A robot's harness rises through the hollow gearbox in its base. A lining must turn with the gearbox output and keep grease off the cables. Heights are from the output face.

- Output: bore 38, 15.5 deep, four M4 threads 9 deep on Ø56 at 45°. A Ø6 grease outlet opens 30 from the axis, midway between two threads, with an O-ring round it. Its upper end takes an M10×1 plug.
- Below the output, a Ø38 shaft bore spins round the lining at up to 1,070 rpm.
- A fixed 35 × 52 × 7 lip seal sits 91.5 to 98.5 below; its housing ends at 106. The lining enters it from above.
- Above, it passes a Ø75 opening in the turntable. The next part is 64 above.
- The last cable plug passes beside the leads already in; together they need a circle of 23.
- A rubber insert, Ø30 × 8, holds the leads at the top.
- 1,000 a year, indoors.

The seal fixes the outside at 35 mm and the last plug, with the leads beside it, needs 23 mm. A 28 mm bore gives room to spare and leaves a 3.5 mm wall. The spinning shaft clears the tube by 1.5 mm all round.

I turn it from 6061 bar and hard anodise it, because the lip seal would wear a groove in bare aluminium.

- **Lower end:** it hangs 104 mm, past the seal. A taper from 32 to 35 mm over the last 4 mm opens the lip on entry. The bore's edge is eased for the cables.
- **Pilot:** a 10 mm collar, 0.04 mm under the output's bore, centres the tube. An O-ring in its groove stops grease.
- **Head:** Ø74.6 and 21 mm high. It sinks the four M4 heads, holds the M10×1 outlet plug over its Ø6 way, and has a Ø30 seat, 14 mm deep, for the insert.

The model, in build123d:

```python
"""J1 cable tube."""

import math
from typing import NamedTuple
from build123d import *

STOCK = 3
LEAD_IN = 0.5
FIT = 0.04
GROOVE_DEPTH = 1.5
GROOVE_WIDTH = 2.8
MARK_WIDTH, MARK_DEPTH, MARK_LENGTH = 2, 1, 8  # witness marks
PLUG_LENGTH = 8
PIN_PLAY, PIN_TRAVEL = 0.03, 1  # of a clocking pin in its slot, across and along
PITCH = {3: 0.5, 4: 0.7, 5: 0.8, 6: 1, 8: 1.25, 10: 1}
CLEARANCE = {3: 3.4, 4: 4.5, 5: 5.5, 6: 6.6, 8: 9}
DOWN = (Align.CENTER, Align.CENTER, Align.MAX)


def polar(radius, angle):
    return radius * math.cos(math.radians(angle)), radius * math.sin(math.radians(angle))


def ring(pcd, count, start=0):
    return [polar(pcd / 2, start + 360 * k / count) for k in range(count)]


class Holes(NamedTuple):
    """Like holes in one face. Tapped ones have the thread's diameter and length."""
    face: Plane
    spots: list
    d: float
    depth: float
    tapped: bool = False

    @property
    def drilled(self):
        return self.depth + 2.5 * PITCH[self.d] if self.tapped else self.depth

    def places(self, lift=0):
        return [self.face.location * Pos(u, v, lift) for u, v in self.spots]


def threads(face, spots, d, depth):
    return Holes(face, spots, d, depth, True)


class Mark(NamedTuple):
    """A witness mark: a groove along the face's x."""
    face: Plane
    length: float = MARK_LENGTH


class PinSlot(NamedTuple):
    """A slot along the face's x for a pin that only clocks. It points at the pilot or the pin that locates, so that their distance may scatter."""
    face: Plane
    d: float
    depth: float

    @property
    def floor(self):
        return slot(self.face.offset(-self.depth), self.d + PIN_TRAVEL, self.d + PIN_PLAY)


def machine(*features):
    """Cuts holes, slots, seats and marks out of the piece that is being built."""
    for f in features:
        if isinstance(f, Holes):
            with Locations(*f.places()):
                Cylinder(f.d / 2, f.depth, align=DOWN, mode=Mode.SUBTRACT)
                if f.tapped:
                    Cylinder((f.d - PITCH[f.d]) / 2, f.drilled, align=DOWN, mode=Mode.SUBTRACT)
        elif isinstance(f, PinSlot):
            extrude(f.floor, f.depth, mode=Mode.SUBTRACT)
        elif isinstance(f, Mark):
            extrude(slot(f.face.offset(-MARK_DEPTH), f.length + MARK_WIDTH, MARK_WIDTH), 3 * MARK_DEPTH, mode=Mode.SUBTRACT)
        else:
            profile, floor = [(0, 2 * STOCK), (f.faced / 2, 2 * STOCK), (f.faced / 2, 0)], 0
            for d, depth, lead in f.steps:
                profile += [(d / 2 + LEAD_IN, floor), (d / 2, floor - LEAD_IN)] if lead else [(d / 2, floor)]
                floor = -depth
                profile.append((d / 2, floor))
            turn([*profile, (0, floor)], f.face, Mode.SUBTRACT)


def turn(profile, plane=Plane.XY, mode=Mode.ADD):
    """Revolves (radius, height) points about the plane's normal, in the piece that is being built."""
    section = Plane(plane.origin, x_dir=plane.x_dir, z_dir=-plane.y_dir)
    revolve(polygon(section, list(dict.fromkeys(profile))), Axis(plane.origin, plane.z_dir), mode=mode)


def polygon(plane, points):
    """A sketch through (u, v) or (u, v, corner radius) points."""
    area = sum(a[0] * b[1] - a[1] * b[0] for a, b in zip(points, points[1:] + points[:1]))
    with BuildSketch(plane) as sketch:
        Polygon(*[p[:2] for p in (points if area > 0 else points[::-1])], align=None)
        for u, v, radius in (p for p in points if len(p) == 3):
            fillet(sketch.vertices().sort_by_distance((u, v, 0))[0], radius)
    return sketch.sketch


def panel(plane, u0, u1, v0, v1, radius=0):
    return polygon(plane, [(u, v, radius) if radius else (u, v) for u, v in ((u0, v0), (u1, v0), (u1, v1), (u0, v1))])


def slot(plane, length, width):
    with BuildSketch(plane) as sketch:
        SlotOverall(length, width)
    return sketch.sketch


class Reducer(NamedTuple):
    """Closed reducer with output bearing and seal. Origin on the flange's lower face, output along +z."""
    name: str
    od: float
    flange: float
    pcd: float
    count: int
    screw: int
    body: float
    depth: float  # body below the flange
    height: float  # output face
    output: float
    out_spots: list
    out_screw: int
    input: float
    bore: float  # for cables; none if 0
    grams: int
    step: float = 0  # a hollow input shaft stands out of the body by this
    collar: float = 5  # the case stands above its flange by this

    @property
    def spots(self):
        return ring(self.pcd, self.count, 180 / self.count)

    @property
    def dowel(self):
        """Diameter and place of the pin that clocks the next link, between the first two screws."""
        first, second = (Vector(spot) for spot in self.out_spots[:2])
        return max(3, self.out_screw - 1), tuple((first + second).normalized() * first.length)[:2]


REDUCER_1 = Reducer("cycloidal reducer 20, hollow, 27 to 1, 150 N m, bore 38", 158, 10, 146, 12, 5, 134, 32, 24, 124, ring(110, 16), 6, 56, 38, 4100, 4)
CABLE_HOLE = 28
TUBE_INSERT = (30, 8, 14)  # in the head of the J1 tube: diameter, length, depth of its seat
J1_TUBE, J1_TUBE_HEAD, J1_TUBE_SPOTS = (35, CABLE_HOLE, 104), (74.6, 21), ring(56, 4, 45)
J1_TUBE_COLLAR, J1_TUBE_RING, J1_TUBE_LEAD = 10, 5, (1.5, 4)  # its pilot in the reducer, the O-ring's place on it, and the taper that opens the lip seal
J1_OUTLET_AT = (0, -30)
J1_OUTLET_WAY = 6
J1_TUBE_HOLES = Holes(Plane.XY.offset(J1_TUBE_HEAD[1]), J1_TUBE_SPOTS, CLEARANCE[4], J1_TUBE_HEAD[1])
J1_TUBE_SINKS = J1_TUBE_HOLES._replace(d=8, depth=12)
J1_OUTLET = threads(J1_TUBE_HOLES.face, [J1_OUTLET_AT], 10, PLUG_LENGTH + 2)
J1_OUTLET_HOLE = Holes(J1_TUBE_HOLES.face, [J1_OUTLET_AT], J1_OUTLET_WAY, J1_TUBE_HEAD[1])


def tube_section(tube, head, lead, collar, mouth):
    """A cable tube: its head stands on z = 0, the tube hangs below. Both ends are eased for the cables."""
    (outer, bore, length), (d, height) = tube, head
    ease = (outer - bore) / 6
    return [(bore / 2, ease - length), (bore / 2 + ease, -length), (outer / 2 - lead[0], -length), (outer / 2, lead[1] - length), *collar, (d / 2, 0),
            (d / 2, height - LEAD_IN), (d / 2 - LEAD_IN, height), *mouth]


def j1_tube_section():
    pilot, seat, top = (REDUCER_1.bore - FIT) / 2, TUBE_INSERT[0] / 2, J1_TUBE_HEAD[1]
    collar = [(J1_TUBE[0] / 2, -J1_TUBE_COLLAR - 1.5), (pilot, -J1_TUBE_COLLAR), (pilot, 0)]
    return tube_section(J1_TUBE, J1_TUBE_HEAD, J1_TUBE_LEAD, collar, [(seat + 1, top), (seat, top - 1), (seat, top - TUBE_INSERT[2]), (J1_TUBE[1] / 2, top - TUBE_INSERT[2])])


with BuildPart() as tube:
    turn(j1_tube_section())
    revolve(panel(Plane.XZ, REDUCER_1.bore / 2 - GROOVE_DEPTH, REDUCER_1.bore / 2, -J1_TUBE_RING - GROOVE_WIDTH / 2, GROOVE_WIDTH / 2 - J1_TUBE_RING), mode=Mode.SUBTRACT)
    machine(J1_TUBE_HOLES, J1_TUBE_SINKS, J1_OUTLET, J1_OUTLET_HOLE)

result = tube.part
```
